Two rectifiers in a power supply give off 4 W each and need cooling. Use the board's top as z = 0, the case's front as y = 0 and its left wall's inner lining as x = 0, in mm.

The rectifiers are TO-247 packages, 16 wide, from z 3.2 to 24.2, centred at y 182.5 and 199.5. Their M3 screws are at z 18. They bear, through a 0.3 insulating sheet, on a face at x 19, and are fitted from the right. Air at 45 °C flows along y at roughly 1.5 m/s; keep the sink below 100 °C.

There is room from x 1 to 19, y 160 to 209 and up to z 31. The sink must be held by the board and connected to its copper, by soldering at x 16.5, y 182.5 and 199.5. A bead thermistor, 2.4 across and 4.5 long, at x 16.5, y 191 has to sense its temperature from below. 20,000 a year.

Air runs along y, so a constant section with fins along y suits it. That makes the sink an extrusion in 6063-T6, sawn to 35 mm, then drilled and tapped.

A 5 mm spine carries the rectifiers on its right face. Six fins, 1.2 mm thick and 11 mm long, point left. The gaps are 3.6 mm wide, about a third of their depth, which an ordinary die can bear. Together they give about 0.0055 m². At 35 W/m²K, 8 W raises the sink 42 K, to about 87 °C; that still has to be measured.

The M3 holes at z 18 fall in the middle gap, so they can be drilled and tapped right through the spine without touching a fin. Aluminium doesn't take ordinary solder, so two 2 mm holes in the underside take pressed-in solder pins. Between them a blind hole of 2.5 mm, 5 deep, holds the thermistor. The spine starts at z 3, clear of the board.

The model, in FreeCAD:

```python
"""Output sink. x = 0 is the middle of its spine, at x 16.5 in the brief; y and z are as in the brief.

SINK_X and the places in MOUNTED count x from the left wall's outer face, 1.5 left of its lining.
"""

import FreeCAD as App
import Part
from FreeCAD import Vector

SINK_X, SINK_UP, SPINE, FIN, FIN_L, FIN_PITCH, FINS = 18, 3, 5, 1.2, 11, 4.8, 6
SINKS = {"Primary sink": (38, 150, (47.5, 90.5, 128.5)), "Output sink": (173.5, 208.5, (182.5, 199.5))}     # from, to, pins
SINK_PIN, SINK_PIN_DEPTH, SCREW_UP, PAD = 2, 5, 18, 0.3
SENSOR_HOLE = 2.5
DEVICE_X = SINK_X + SPINE / 2 + PAD + 2.7
TO247 = [(0, y, 1.3) for y in (-5.45, 0, 5.45)]
MOUNTED = {"Bridge": ([(DEVICE_X, 55)], [(0, y, 1.3) for y in (-12.5, -2.5, 5, 12.5)]),
           "Boost diode": ([(DEVICE_X, 81)], TO247[::2]),
           "Boost MOSFET": ([(DEVICE_X, 100)], TO247),
           "MOSFET": ([(DEVICE_X, y) for y in (119, 138)], TO247),
           "Rectifier": ([(DEVICE_X, y) for y in (182.5, 199.5)], TO247[::2]),
           "Sink sensor": ([(SINK_X, y) for y in (100, 191)], [(0, y, 0.4) for y in (-0.9, 0.9)]),
           "Boost choke": ([(53, 89)], [(0, -6, 1.3), (0, 6, 1.3)]),
           "Bulk capacitor": ([(49, 112), (71, 126)], [(0, -5, 1.8), (0, 5, 1.8)]),
           "Transformer": ([(48.5, 174)], [(-10.5, -15.2, 1.3), (10.5, -15.2, 1.3), *[(x, 15.2, 1.6) for x in (-12.5, -5.5, 5.5, 12.5)]])}
DEVICE_YS = [y for name in ("Bridge", "Boost diode", "Boost MOSFET", "MOSFET", "Rectifier") for _, y in MOUNTED[name][0]]


def edges_along_y(shape):
    return [e for e in shape.Edges if abs(e.tangentAt(e.FirstParameter).y) > 0.999]


def sink_body(y0, y1):
    """Spine with round-tipped fins; u across the case, v up from the board."""
    root, tip, corners = -SPINE / 2, -SPINE / 2 - FIN_L, []
    for k in range(FINS):
        low = SCREW_UP + (k - 2.5) * FIN_PITCH - FIN / 2
        corners += [(root, low), (tip, low), (tip, low + FIN), (root, low + FIN)]
    top = corners[-1][1]
    outline = [(SPINE / 2, SINK_UP), (root, SINK_UP), *corners[:-1], (SPINE / 2, top)]
    points = [Vector(u, y0, v) for u, v in outline]
    body = Part.Face(Part.makePolygon(points + points[:1])).extrude(Vector(0, y1 - y0, 0))
    # fin roots
    roots = [e for e in edges_along_y(body)
             if abs(e.CenterOfMass.x - root) < 1e-3 and e.CenterOfMass.z > SINK_UP + 1]
    body = body.makeFillet(1, roots)
    # fin tips and spine corners
    tips = [e for e in edges_along_y(body)
            if abs(e.CenterOfMass.x - tip) < 1e-3
            or abs(e.CenterOfMass.x - SPINE / 2) < 1e-3
            or abs(e.CenterOfMass.z - SINK_UP) < 1e-3]
    return body.makeFillet(0.5, tips)


name = "Output sink"

y0, y1, pins = SINKS[name]
screw_holes = [
    Part.makeCylinder(1.5, SPINE, Vector(0, y, SCREW_UP), Vector(side, 0, 0))
    for y in DEVICE_YS if y0 < y < y1
    for side in (-1, 1)
]
pin_holes = [Part.makeCylinder(SINK_PIN / 2, SINK_PIN_DEPTH, Vector(0, y, SINK_UP)) for y in pins]
sensor_holes = [
    Part.makeCylinder(SENSOR_HOLE / 2, SINK_PIN_DEPTH, Vector(0, y, SINK_UP))
    for _, y in MOUNTED["Sink sensor"][0] if y0 < y < y1
]

result = sink_body(y0, y1)
for hole in screw_holes + pin_holes + sensor_holes:
    result = result.cut(hole)
Part.show(result)
```
